- One soft ring for three places in a robot vacuum and its station; 90,000 a year in all.
- Under the robot's suction fan: flat base, 62 mm across, 2 mm above the floor plate. It should keep vibration from the chassis.
- On top of the same fan: intake 30 mm, facing a duct opening of 30 mm, gap 2.2 to 2.6 mm. It should seal and must not cover the intake.
- In the station, between a dust chute and the floor above it: flange 42 mm, bore 28.2 mm, gap 2 mm, 20 kPa of suction. Two screw bosses, 6.2 mm across, stand 26 mm from the axis.
- Glued on one face on top of the fan and in the station; under the fan on both, to its base and to the floor plate. Dry, dusty air.

Two gaps are 2 mm and the third is at most 2.6, so one ring can serve everywhere and needs only one cutting die. I cut it from 3 mm foam sheet; squeezed to 2 mm it gives up a third, and at the widest gap it is still pressed by 0.4 mm.

The hole is 30 mm, flush with the fan's intake and just outside the chute's bore, so no edge hangs in the air stream. The outside is limited by the chute's screw bosses, whose inner edges are 22.9 mm from the axis. At 44 mm across the ring clears them by 0.9 mm, and still has 6 mm of width on the chute's flange.

The foam should be soft, about 4 kPa when squeezed. Over the ring's 814 mm² that is 3.3 N, which holds the fan without passing on much of its hum.

The part in CadQuery (millimetres):

```python
"""Fan pad."""

import cadquery as cq

foam = cq.Workplane("XY").circle(44 / 2).circle(30 / 2).extrude(3)

result = foam
```
